A daylight and a thermal camera must look the same way inside a drone's camera head. This part holds both, and a gyroscope board behind them.

Datum: the cameras' mounting plane on the daylight axis; x down, y toward the thermal camera, z to the rear.
- Daylight barrel 8 mm at (0, 0); M1.6 threads in the camera at (±6.2, 0).
- Thermal barrel 12 mm at (0, 16.4); threads at (6.2, 10.6) and (6.2, 22.2).
- Both barrels point forward, and both cameras go on from behind.
- Gyroscope board at z = 9.3, with M1.6 screws at (6.9, -3.9) and (-6.9, 3.9).
- Head's top wall at x = -9.5; two M1.6 screws come through it at z = -1.8, y = 9.1 and 23.7.
- Room: x to 9.5, y from -6.8 to 25.6.
- The cameras give off 0.95 W. Loads of 2 g, on some 18 g of cameras. 500 a year.

Both cameras bolt to one milled face, so the carrier adds almost no error between their axes. Aluminium 6061 also leads their heat to the head's wall.

The plate is 1.2 mm thick, enough for 18 g at 2 g, or 0.35 N. The barrel holes and the screw holes have 0.2 mm of clearance, so the milled face alone sets where the cameras point.

Along the top, beside the thermal barrel, the plate thickens to a rail of 3.6 x 4.4 mm, which lies against the head's wall. The wall screws enter its edge midway, with 1 mm of metal on each side of the thread. They sit 7.3 mm either side of the thermal axis, so their blind holes end about 3 mm from the barrel hole.

Two posts, 3.3 mm across and 9.3 mm tall, are milled from the same block and carry the gyroscope board. It is thus fixed to the part that aims the cameras.

CAD program (FreeCAD, mm):

```python
"""Camera carrier."""

import FreeCAD as App
import Part
from FreeCAD import Vector

WALL = 1.0
M16 = 1.6
M16_CLEAR = 1.8
M16_CORE, M16_MOUTH, M16_TAPPED, M16_DRILLED = 1.25, 2, 2.8, 3.35  # blind holes
POST_TAPPED = 4
POST_DRILLED = 4.6
HEAD_H = 21
DAY_Z, THERMAL_Z = 17.4, 33.8
TOP_SCREW_X, TOP_SCREW_PITCH = -4.7, 14.6
CARRIER_X, CARRIER_T, RAIL_T, RAIL_H, CARRIER_FROM, CARRIER_TO = -2.9, 1.2, 3.6, 4.4, -5.6, 25.3
CARRIER_TOP, CARRIER_BOTTOM, RAIL_FROM = -(HEAD_H / 2 - WALL), 8.6, 7.1
EYE_PITCH = THERMAL_Z - DAY_Z
BARREL_D = 12
CORE_SCREWS = [(6.2, EYE_PITCH - 5.8), (6.2, EYE_PITCH + 5.8)]
DAY_BARREL_D = 8
DAY_SCREWS = [(-6.2, 0), (6.2, 0)]
BARREL_PLAY = 0.2
GYRO_Z = 9.3
GYRO_POST_D = 3.3
GYRO_POSTS = [(6.9, -3.9), (-6.9, 3.9)]
TOP_SCREWS = [THERMAL_Z - TOP_SCREW_PITCH / 2, THERMAL_Z + TOP_SCREW_PITCH / 2]


def rounded_plate(length, width, thickness, corner):
    """A plate with its upright edges rounded."""
    box = Part.makeBox(length, width, thickness, corner)
    upright = [e for e in box.Edges if e.BoundBox.ZLength > thickness / 2]
    return box.makeFillet(0.5, upright)


def tapped_hole(tapped, drilled, mouth, inward):
    """An M1.6 thread with its chamfer, and the drilled hole under it."""
    return [
        Part.makeCylinder(M16 / 2, tapped, mouth, inward),
        Part.makeCylinder(M16_CORE / 2, drilled, mouth, inward),
        Part.makeCone(M16_MOUTH / 2, M16 / 2, (M16_MOUTH - M16) / 2, mouth, inward),
    ]


def through_hole(diameter, x, y):
    """A hole through the plate and the rail."""
    return Part.makeCylinder(diameter / 2, RAIL_T + 2, Vector(x, y, -RAIL_T - 1))


plate = rounded_plate(CARRIER_BOTTOM - CARRIER_TOP, CARRIER_TO - CARRIER_FROM, CARRIER_T,
                      Vector(CARRIER_TOP, CARRIER_FROM, -CARRIER_T))
# the rail that lies against the head's top wall
rail = rounded_plate(RAIL_H, CARRIER_TO - RAIL_FROM, RAIL_T,
                     Vector(CARRIER_TOP, RAIL_FROM, -RAIL_T))
posts = [Part.makeCylinder(GYRO_POST_D / 2, GYRO_Z, Vector(x, y, 0)) for x, y in GYRO_POSTS]
carrier = plate.multiFuse([rail] + posts).removeSplitter()

holes = []
for x, y in GYRO_POSTS:
    holes += tapped_hole(POST_TAPPED, POST_DRILLED, Vector(x, y, GYRO_Z), Vector(0, 0, -1))
holes.append(through_hole(BARREL_D + BARREL_PLAY, 0, EYE_PITCH))
holes.append(through_hole(DAY_BARREL_D + BARREL_PLAY, 0, 0))
for x, y in CORE_SCREWS + DAY_SCREWS:
    holes.append(through_hole(M16_CLEAR, x, y))
for z in TOP_SCREWS:
    holes += tapped_hole(M16_TAPPED, M16_DRILLED,
                         Vector(CARRIER_TOP, z - DAY_Z, TOP_SCREW_X - CARRIER_X), Vector(1, 0, 0))
for hole in holes:
    carrier = carrier.cut(hole)

result = carrier.removeSplitter()
Part.show(result)
```
